On one side of a welding robot's wrist this part carries the wrist in the forearm's cheek and, inside itself, a shaft that turns at 5,250 rpm between a grease-filled gear room and a dry belt. Measured outward from the wrist's centre along the bend axis, the wrist housing has a 40 mm bore from 26 to 47 mm and six M4 threads on a 50 mm circle in its face at 47; the cheek's bearing, 60 × 78 × 10, sits from 53 to 63; the shaft needs a 6900 bearing from 35, a 12 × 22 × 7 lip seal from 49 and a 6902 ending at 65. The cheek's bearing, loaded with up to 2 kN, is pushed on first and centres the part before its screws are tightened; 300 a year.

Five bores and seats must share one axis, so the trunnion is turned from C45 and its bearing seats are ground.

A spigot of 39.96 enters the 40 bore. Its 0.04 of play lets the cheek's bearing do the centring. An O-ring groove in the spigot, 2.7 wide and 1.5 deep, keeps the grease in. A 64 shoulder between 47 and 53 rests on the housing and stops the bearing, whose seat is ground to 60.01 for a light press.

Inside, the bore steps from 22 for the 6900 to 16, then 22 for the seal and 28 for the 6902. The 16 neck gives the small bearing its shoulder, and the step at 58 does so for the large one, so each goes in from its own end.

Six 4.5 holes run the length of the outer part. Their M4 heads stay within 57 across, so they go in with the 60 bearing already in place.

The model, in build123d:

```python
"""Trunnion."""

import math
from collections import namedtuple
from itertools import groupby
from build123d import *

CENTRE = (0, 0)
DRAFT = 1.5
LEAD = 0.5  # lead-in chamfer of seats and spigots
RING_LEAD_ANGLE = 30
PLAY = 0.04  # a turned pilot is this much under its seat
PRESS = 0.01  # interference of a bearing ring: k5, N7
POINT = 140  # drill point
CLEAR = {3: 3.4, 4: 4.5, 5: 5.5, 6: 6.6, 8: 9, 10: 11, 12: 13.5, 16: 18}


def polar(r, angle, at=CENTRE):
    return at[0] + r * math.cos(math.radians(angle)), at[1] + r * math.sin(math.radians(angle))


def ring(pcd, count, start=0, at=CENTRE):
    return [polar(pcd / 2, start + 360 * k / count, at) for k in range(count)]


GROOVE_W = 2.7
GROOVE_DEPTH = 1.5
CHEEK_BEARING = (60, 78, 10)
CHEEK_BEARING_Y = 53
WRIST_Y = 47
TRUNNION_D, TRUNNION_SCREWS = 40, ring(50, 6, 30)
MITRE_BACK = 35
CROSS_BEARING = (10, 22, 6)
PULLEY_BEARING = (15, 28, 7)
CROSS_SEAL = (12, 22, 7)
CROSS_SEAL_Y = 49
TRUNNION_RING_Y = 40
WAYS = {"+X": (1, 0, 0), "-X": (-1, 0, 0), "+Y": (0, 1, 0), "-Y": (0, -1, 0), "+Z": (0, 0, 1), "-Z": (0, 0, -1)}


def point(up, level, at=CENTRE):
    """The point at that level on the axis named by up; at gives its two other coordinates."""
    k = "XYZ".index(up[1])
    return (*at[:k], level, *at[k:])


def plane(up, level, at=CENTRE):
    return Plane(point(up, level, at), x_dir=WAYS["+Y" if up[1] == "X" else "+X"], z_dir=WAYS[up])


def spot(up, level, at=CENTRE, turn=0):
    return plane(up, level, at).location * Rot(0, 0, turn)


def boss(up, foot, top, at, size, r=0, edge=0, draft=DRAFT):
    """A boss that has size (a diameter, or two sides with corners r) at its top and widens toward its foot; edge rounds the top."""
    with BuildPart() as part:
        with BuildSketch(plane(up, top, at)):
            if isinstance(size, tuple):
                RectangleRounded(*size, r) if r else Rectangle(*size)
            else:
                Circle(size / 2)
        extrude(amount=-abs(top - foot))
        if draft:
            draft_faces = [f for f in part.faces() if abs(f.normal_at().dot(Vector(WAYS[up]))) < 0.5]
            add(part.part.solid().draft(draft_faces, plane(up, top, at), draft), mode=Mode.REPLACE)
        if edge:
            fillet(part.faces().sort_by(Axis((0, 0, 0), WAYS[up]))[-1].edges(), edge)
    return part.part


def block(up, foot, top, at, size, r=0, edge=0):
    return boss(up, foot, top, at, size, r, edge, draft=0)


def turned(profile, on=Plane.XY):
    """A profile of (radius, height) revolved about the normal of on."""
    with BuildPart() as part:
        with BuildSketch(Plane(on.origin, x_dir=on.x_dir, z_dir=-on.y_dir)):
            with BuildLine():
                Polyline(*profile, close=True)
            make_face()
        revolve(axis=Axis(on.origin, on.z_dir))
    return part.part


def sleeve(bore, outside, z0, z1):
    return turned([(bore / 2, z0), (outside / 2, z0), (outside / 2, z1), (bore / 2, z1)])


Cut = namedtuple("Cut", "kind name up top floor points size r", defaults=(0,))


def lead_in(cut):
    """Length and angle of a seat's chamfer."""
    return (cut.r, RING_LEAD_ANGLE) if cut.r else (LEAD, 45)


def drilled(name, up, top, floor, points, d):
    return Cut("drill", name, up, top, floor, points, d)


def drill_tip(d, depth):
    return [(d / 2, -depth), (0, -depth - d / 2 / math.tan(math.radians(POINT / 2)))]


def cutter(cut):
    """The room that one feature takes, below its top."""
    depth = abs(cut.top - cut.floor)
    if isinstance(cut.size, tuple):
        return block("+Z", -depth, 0, CENTRE, cut.size, cut.r)
    r = cut.size / 2
    if cut.kind == "groove":
        return sleeve(*sorted((cut.size, 2 * cut.r - cut.size)), -depth, 0)
    lead, angle = lead_in(cut)
    wall = {"seat": [(r + lead * math.tan(math.radians(angle)), 0), (r, -lead), (r, -depth), (0, -depth)],
            "drill": [(r, 0), *drill_tip(cut.size, depth)],
            "ream": [(r, 0), (r, -depth), (r - 0.1, -depth), *drill_tip(cut.size - 0.2, depth + 1)],
            "tap": [(r, 0), (r, -depth), (r - cut.r / 2, -depth), *drill_tip(cut.size - cut.r, depth + 3 * cut.r)]}
    return turned([(0, 0), *wall.get(cut.kind, [(r, 0), (r, -depth), (0, -depth)])])


def machine(cuts):
    """Takes the features out of the part that is being built, side by side."""
    for up, own in groupby(cuts, lambda cut: cut.up):
        add([spot(up, cut.top, at) * tool for cut in own for tool in [cutter(cut)] for at in cut.points], mode=Mode.SUBTRACT)


Turning = namedtuple("Turning", "outside inside")


def contour(steps, way):
    """The (radius, z) corners of those steps, with a lead-in on each edge that stands out and a cone where two stand apart; way is 1 outside, -1 in a bore."""
    points = []
    for k, (d, z0, z1) in enumerate(steps):
        for z, other, along in ((z0, k - 1, 1), (z1, k + 1, -1)):
            edge = not 0 <= other < len(steps) or (way * (d - steps[other][0]) > 3.5 * LEAD and z in steps[other][1:] and steps[other][2] - steps[other][1] > 2.9)
            points += [(d / 2 - way * LEAD, z), (d / 2, z + along * LEAD)][::along] if edge else [(d / 2, z)]
    return points


def revolved(turning):
    outside = contour(turning.outside, 1)
    return turned([*outside, *(contour(turning.inside, -1)[::-1] or [(0, outside[-1][1]), (0, outside[0][1])])])


def ring_groove(d, z):
    return sleeve(d - 2 * GROOVE_DEPTH, d + 2, z - GROOVE_W / 2, z + GROOVE_W / 2)


TRUNNION_END = CHEEK_BEARING_Y + CHEEK_BEARING[2] + 2
PULLEY_BEARING_Y = TRUNNION_END - PULLEY_BEARING[2]
TRUNNION = Turning([(TRUNNION_D - PLAY, MITRE_BACK, WRIST_Y), (CHEEK_BEARING[0] + 4, WRIST_Y, CHEEK_BEARING_Y), (CHEEK_BEARING[0] + PRESS, CHEEK_BEARING_Y, TRUNNION_END)],
                   [(CROSS_BEARING[1] - PRESS, MITRE_BACK, MITRE_BACK + CROSS_BEARING[2]), (16, MITRE_BACK + CROSS_BEARING[2], CROSS_SEAL_Y), (CROSS_SEAL[1], CROSS_SEAL_Y, PULLEY_BEARING_Y),
                    (PULLEY_BEARING[1], PULLEY_BEARING_Y, TRUNNION_END)])
TRUNNION_CUTS = [drilled("screw holes", "+Z", TRUNNION_END, WRIST_Y - 1, TRUNNION_SCREWS, CLEAR[4])]

with BuildPart() as trunnion:
    add(revolved(TRUNNION))
    add(ring_groove(TRUNNION_D, TRUNNION_RING_Y), mode=Mode.SUBTRACT)
    machine(TRUNNION_CUTS)

result = trunnion.part
```
